Between a pool cleaner's flooded pump and its dry motor room lies this part, sealed against 20 kPa and passing 10 W of motor heat to the water; 60,000 a year. From the motor's axis and the pump casing's Ø140 rim at z = 0, the pump's spiral wall ends at z = 7.5, with its outlet at y = 84, x = −21 to 9; the motor's Ø104 aluminium cradle lies at z = 9.5 on three screws at radius 47, and its Ø13 × 4.5 boss hangs from z = 19, round a Ø3.17 shaft with a 10 × 4 lip seal. A Ø144 shell and a capsule bored Ø114.5, with a 110 × 2.5 O-ring, stand at z = 10.5, on four screws at radius 64 and six at 63.5. Along −x a paddle's Ø10.8 sleeve turns at z = 0 on an axle shared with the casing, and the room round the spiral must flood.

The neighbours leave 2 mm for the floor under the cradle. In ABS that costs 10 × 0.002 / (0.18 × 0.0076) = 15 K, which is acceptable, and the cradle backs the thin floor against the water's pressure. So the deck can be one injection moulding.

- A Ø110.5 spigot carries the O-ring. The capsule's bore leaves it 2 mm, a squeeze of 20% that neither screws nor pressure change.
- A central housing holds the lip seal and, in a Ø13.1 bore, the motor's boss, so the shaft runs true to its seal.
- Screws into the dry side end in blind bosses and can't leak.
- Four slots, 5 mm wide at radius 64, let air out of the room round the spiral.
- The upper half of the paddle's axle is moulded on. Split at z = 0, it draws with the rest. A window across both halves limits the paddle's swing.

The part in build123d (millimetres):

```python
"""Deck. The pump's roof and the dry capsule's floor. The brief's z = 0, the casing's rim, is at SPLIT_Z = 133 here."""

import math
from build123d import *

DRAFT = 1
PILOT = 2.3
CLEAR = 3.2
BOSS = 7
PADDLE_LEAN, PADDLE_SWING = 55, 90  # from upright to its back stop, and from stop to stop
SKIN = 2.4
SKIN_R = SKIN / 2  # in the inside corners of walls
HEAD_R = 72
SPLIT_Z = 133
PLATE_Z = 140.5
SKIRT_Z = 143.5
SPOUT = [(40, 52, 0), (23, 84, 2)]
SPOUT_STEP = 0.3
SNOUT = [(18, -74.3, 8), (38, -56, 0)]
SHELL_SCREW_R = 64
STUB_D, STUB_COLLAR, STUB_ROOT, STUB_END, PIN_X, PIN_D = 10.2, 9.5, 75.5, 101, 95, 3.4
DOWEL_X = 87
DOWEL_D = 2.2
OUTLET = (-21, 9)
AIR_SLOT_R, AIR_SLOT_WIDTH, AIR_SLOT_SWEEP, AIR_SLOTS = 64, 5, 12, (25, 155, 205, 335)  # outside the capsule and under vents in the shell
MOTOR_Z = 152
MOTOR_BOSS = 13, 4.5
SEAL_D = 10
SEAL_H = 4
SPIGOT_D = 110.5
GLAND = (2, 3.3)
GLAND_Z = 146
GLAND_R, SPIGOT_R = 0.6, 0.9  # in the gland's corners, and at the spigot's root
FLANGE_Z = GLAND_Z + GLAND[1]
FLANGE_R = 59.8
CAPSULE_SCREW_R, CAPSULE_SCREW_START, KEY_D = 63.5, 2, 3
SOCKET_DEPTH, SOCKET_PLAY = 0.8, 0.15  # where a boss stands in the next moulding and locates it
SLOT_TRAVEL = 0.6  # by which sockets and their holes are longer than wide, for mouldings that shrink unlike
CRADLE_T = 2.5
CRADLE_SCREW_R = 47
FLOOR_Z = 142.5
CRADLE_Z = MOTOR_Z - CRADLE_T
ADD = Mode.ADD
CUT = Mode.SUBTRACT
ANY = -math.inf, math.inf


def tan(degrees):
    return math.tan(math.radians(degrees))


def polar(radius, degrees, about=(0, 0)):
    return about[0] + radius * math.cos(math.radians(degrees)), about[1] + radius * math.sin(math.radians(degrees))


def both(half):
    """A whole plan, or a list of places, from its half at +x."""
    return [*half, *((-p[0], *p[1:]) for p in reversed(half) if p[0])]


def oblong(length, width, radius=0, at=(0, 0)):
    return [(at[0] + i * length / 2, at[1] + j * width / 2, radius) for i, j in ((1, -1), (1, 1), (-1, 1), (-1, -1))]


def inset(plan, by):
    """The plan with its sides moved inward; by is one distance, or one for the side that ends at each corner."""
    by = by if isinstance(by, list) else [by] * len(plan)
    out = []
    for k, (x, y, radius) in enumerate(plan):
        before, after, p, q = plan[k - 1], plan[(k + 1) % len(plan)], by[k], by[(k + 1) % len(plan)]
        a, b = Vector(before[1] - y, x - before[0]).normalized(), Vector(y - after[1], after[0] - x).normalized()
        turn = a.X * b.Y - a.Y * b.X
        shift = ((p * b.Y - q * a.Y) / turn, (q * a.X - p * b.X) / turn) if abs(turn) > 1e-6 else (p * a.X, p * a.Y)
        out.append((x + shift[0], y + shift[1], radius and max(radius - math.copysign(min(p, q, key=abs), turn * (p + q)), 0.6)))
    return out


def sketch(plan, plane=Plane.XY):
    """A face from corners (u, v) or (u, v, radius)."""
    points, runs = [Vector(p[0], p[1]) for p in plan], []
    for k, corner in enumerate(points):
        radius = plan[k][2] if len(plan[k]) > 2 else 0
        a, b = (points[k - 1] - corner).normalized(), (points[(k + 1) % len(points)] - corner).normalized()
        half = math.radians(a.get_angle(b)) / 2
        reach = radius / math.tan(half)
        runs.append([corner + a * reach, corner + (a + b).normalized() * (radius / math.sin(half) - radius), corner + b * reach] if radius else [corner])
    edges = []
    for run, following in zip(runs, runs[1:] + runs[:1]):
        if len(run) > 1:
            edges.append(Edge.make_three_point_arc(*run))
        edges.append(Edge.make_line(run[-1], following[0]))
    return plane * Face(Wire(edges))


def level(z):
    return Plane.XY.offset(z)


def drafted(plan, z0, z1, draft=DRAFT, mode=ADD):
    """The plan at z0, drawn to z1 and narrowing on the way."""
    by = [abs(z1 - z0) * tan(d) for d in draft] if isinstance(draft, list) else abs(z1 - z0) * tan(draft)
    return loft([sketch(plan, level(z0)), sketch(inset(plan, by), level(z1))], ruled=True, mode=mode)


def pegs(places, d, z0, z1, draft=DRAFT, mode=ADD):
    """Round bosses, pins or holes: d across at z0, narrowing toward z1."""
    with Locations(*[Location((p[0], p[1], z0), (0 if z1 > z0 else 180, 0, 0)) for p in places]):
        up = (Align.CENTER, Align.CENTER, Align.MIN)
        if draft:
            return Cone(d / 2, d / 2 - abs(z1 - z0) * tan(draft), abs(z1 - z0), align=up, mode=mode)
        return Cylinder(d / 2, abs(z1 - z0), align=up, mode=mode)


def turned(profile, mode=ADD, at=(0, 0)):
    """A profile of (radius, z) revolved about an upright axis."""
    return revolve(sketch(profile, Plane((*at, 0), (1, 0, 0), (0, -1, 0))), Axis((*at, 0), (0, 0, 1)), mode=mode)


def across(profile, x0, x1, mode=ADD):
    """A profile of (y, z) extruded from x0 to x1."""
    return extrude(sketch(profile, Plane.YZ.offset(x0)), x1 - x0, dir=(1, 0, 0), mode=mode)


def arc_slot(about, radius, start, sweep, width, z0, z1):
    """A curved slot or lug with round ends."""
    with BuildSketch(level(z0), mode=Mode.PRIVATE) as slot:
        SlotArc(Edge.make_three_point_arc(*(polar(radius, start + sweep * k / 2, about) for k in range(3))), width)
    extrude(slot.sketch, z1 - z0, dir=(0, 0, 1))


def ring(radius, count, start=0):
    return [polar(radius, start + 360 * k / count) for k in range(count)]


def dowel(places, d, z, length):
    for at in places:
        turned([(0, z), (d / 2, z), (d / 2, z + length - 0.6), (d / 2 - 0.4, z + length), (0, z + length)], at=at)


def radial_slots(places, width, z0, z1, lead=0):
    """Cuts slots that point at the motor's axis, with a lead-in at their mouth z0."""
    for at in places:
        mouth = Plane((*at, z0), (*at, 0), (0, 0, z1 - z0))
        with BuildSketch(mouth, mode=Mode.PRIVATE) as slot:
            SlotCenterToCenter(SLOT_TRAVEL, width)
        extrude(slot.sketch, abs(z1 - z0), mode=CUT)
        if lead:
            with BuildSketch(mouth.offset(-lead), mode=Mode.PRIVATE) as flare:
                SlotCenterToCenter(SLOT_TRAVEL, width + 4 * lead)
            extrude(flare.sketch, 2 * lead, taper=45, mode=CUT)


def boss_sockets(places, z0, z1):
    """Seats for the ends of screw bosses. Each holds its boss sideways only, so that together they centre the two pieces however these have shrunk."""
    radial_slots(places, BOSS + SOCKET_PLAY, z0, z1, 0.4)


def corners(part, x=ANY, y=ANY, z=ANY, way=-1):
    """The sharp inside edges (way 1: the outside ones) whose middles lie between these limits, at either side of x = 0."""
    sides = {}
    for face in part.faces():
        for edge in face.edges():
            middle = edge @ 0.5
            if all(low - 0.01 < v < high + 0.01 for v, (low, high) in zip((abs(middle.X), middle.Y, middle.Z), (x, y, z))):
                sides.setdefault(edge, []).append((face.normal_at(middle), edge % 0.5))
    return [edge for edge, (a, *b) in sides.items() if b and way * a[0].cross(b[0][0]).dot(a[1]) > 0.4]


def roots(part, z, reach=math.inf):
    """The inside edges where walls stand on the level z, within reach of the axis."""
    return corners(part, (0, reach), (-reach, reach), (z, z))


SHELL_SCREWS = ring(SHELL_SCREW_R, 4, 45)
CAPSULE_SCREWS = ring(CAPSULE_SCREW_R, 6, CAPSULE_SCREW_START)
CRADLE_SCREWS = ring(CRADLE_SCREW_R, 3, 30)
CAPSULE_KEY = polar(CAPSULE_SCREW_R, CAPSULE_SCREW_START + 90)


def spout(t, z0, z1, draft=DRAFT, mode=ADD):
    """The block at the back that holds the outlet."""
    drafted(inset(both(SPOUT), t), z0, z1, draft, mode)


def spout_plan(half, t):
    return [(x, y, r and SPOUT[1][2] + SPOUT_STEP) for x, y, r in inset(both(half), t)]


def spout_room(t, floor, draft):
    """The hollow in that block, from the split to its floor."""
    with BuildPart() as room:
        drafted(spout_plan(SPOUT, t), SPLIT_Z, floor, draft)
        fillet(corners(room, z=(floor, floor), way=1), SKIN_R)
    add(room.part)


def stub(way):
    """Half of the paddle's stub axle, hollow, above (1) or below (-1) the split between deck and casing."""
    r, root = STUB_D / 2, HEAD_R - 9
    outside = [(-root, 0), (-root, STUB_COLLAR), (0.3 - STUB_ROOT, STUB_COLLAR), (-STUB_ROOT, r), (0.8 - STUB_END, r), (-STUB_END, r - 0.8), (-STUB_END, 0)]
    inside = [(-root, 0), (-root, STUB_COLLAR - SKIN), (2.3 - STUB_ROOT, STUB_COLLAR - SKIN), (2 - STUB_ROOT, r - 2), (2.2 - STUB_END, r - 2), (2 - STUB_END, 0)]
    bulkhead = [(-DOWEL_X - 2.5, 0), (-DOWEL_X - 2.6, r - 1), (2.6 - DOWEL_X, r - 1), (2.5 - DOWEL_X, 0)]
    for profile, mode in ((outside, ADD), (inside, CUT), (bulkhead, ADD)):
        revolve(sketch(profile, level(SPLIT_Z)), Axis((0, 0, SPLIT_Z), (way, 0, 0)), 180, mode=mode)
    # A dowel on the lower half stands in a slot of the upper one, and keeps the two in line
    if way < 0:
        dowel([(-DOWEL_X, 0)], DOWEL_D, SPLIT_Z, 2.5)
    else:
        radial_slots([(-DOWEL_X, 0)], DOWEL_D + SOCKET_PLAY, SPLIT_Z, SPLIT_Z + 3)
    # The window for the paddle's pin; its ends limit the swing
    first, last = -PADDLE_LEAN, PADDLE_SWING - PADDLE_LEAN
    fan = [Vector(polar(far, a)) + Vector(polar(PIN_D / 2, a + s * 90)) for a, s, far in ((first, -1, 0), (first, -1, 12), (last, 1, 12), (last, 1, 0))]
    across([(p.X, SPLIT_Z + p.Y) for p in fan], -PIN_X - PIN_D / 2 - 0.3, -PIN_X + PIN_D / 2 + 0.3, CUT)


spigot, boss, housing = SPIGOT_D / 2, MOTOR_BOSS[0] / 2 + 0.05, CRADLE_Z - 0.3
with BuildPart() as deck:
    turned([(0, SPLIT_Z), (HEAD_R - 1.2, SPLIT_Z), (HEAD_R - 0.2, SPLIT_Z + 2), (HEAD_R - 0.1, SKIRT_Z), (0, SKIRT_Z)])
    spout(0, SKIRT_Z, SPLIT_Z)
    loft([sketch(inset(both(SNOUT), by), level(z)) for by, z in ((0, SKIRT_Z), (0.1, PLATE_Z + 0.5), (4, PLATE_Z - 2))], ruled=True)
    stub(1)
    with BuildPart(mode=CUT):
        turned([(0, SPLIT_Z), (HEAD_R - 2.7, SPLIT_Z), (HEAD_R - 2.85, PLATE_Z, SKIN_R), (0, PLATE_Z)])
        spout_room(SKIN, PLATE_Z, DRAFT)
        drafted(oblong(OUTLET[1] - OUTLET[0], 12, 0, (sum(OUTLET) / 2, SPOUT[1][1])), SPLIT_Z, PLATE_Z)
    # The spigot for the O-ring, the housing that centres the motor on its seal, and bosses for blind holes
    step = spigot + GLAND[0] - 0.25
    turned([(0, SKIRT_Z), (step, SKIRT_Z), (step - 0.05, GLAND_Z), (spigot, GLAND_Z, GLAND_R), (spigot, FLANGE_Z - 0.5), (spigot - 0.3, FLANGE_Z - 0.2), (0, FLANGE_Z - 0.2)])
    fillet(roots(deck, SKIRT_Z, FLANGE_R), SPIGOT_R)
    # The floor is thin under the cradle, to pass its heat.
    turned([(0, FLOOR_Z), (spigot - 2.3, FLOOR_Z, SPIGOT_R), (spigot - 2.1, FLANGE_Z), (0, FLANGE_Z)], CUT)
    pegs([(0, 0)], MOTOR_BOSS[0] + 4.5, FLOOR_Z, housing)
    fillet(roots(deck, FLOOR_Z, spigot), SKIN_R)
    pegs(CAPSULE_SCREWS, BOSS, PLATE_Z, SKIRT_Z - 9.5)
    pegs(CRADLE_SCREWS, BOSS, PLATE_Z, FLOOR_Z - 11.5)
    dowel([CAPSULE_KEY], KEY_D, SKIRT_Z, 5)
    with BuildPart(mode=CUT):
        seat, floor = PLATE_Z + SEAL_H, MOTOR_Z - MOTOR_BOSS[1] - 0.4
        turned([(0, PLATE_Z), (SEAL_D / 2 + 0.4, PLATE_Z), (SEAL_D / 2, PLATE_Z + 0.6), (SEAL_D / 2, seat), (2.5, seat), (2.5, floor), (boss, floor), (boss, housing - 0.4), (boss + 0.4, housing), (0, housing)])
        pegs(CAPSULE_SCREWS, PILOT, SKIRT_Z, SKIRT_Z - 7.7, 0.5)
        pegs(CRADLE_SCREWS, PILOT, FLOOR_Z, FLOOR_Z - 9.7, 0.5)
    radial_slots(SHELL_SCREWS, CLEAR, PLATE_Z, SKIRT_Z)
    boss_sockets(SHELL_SCREWS, SKIRT_Z, SKIRT_Z - SOCKET_DEPTH)
    boss_sockets(SHELL_SCREWS, PLATE_Z, PLATE_Z + SOCKET_DEPTH)
    # Slots let the air out of the room round the volute, so that it floods and cools the floor
    with BuildPart(mode=CUT):
        for a in AIR_SLOTS:
            arc_slot((0, 0), AIR_SLOT_R, a - AIR_SLOT_SWEEP / 2, AIR_SLOT_SWEEP, AIR_SLOT_WIDTH, PLATE_Z, SKIRT_Z)

result = deck.part
```
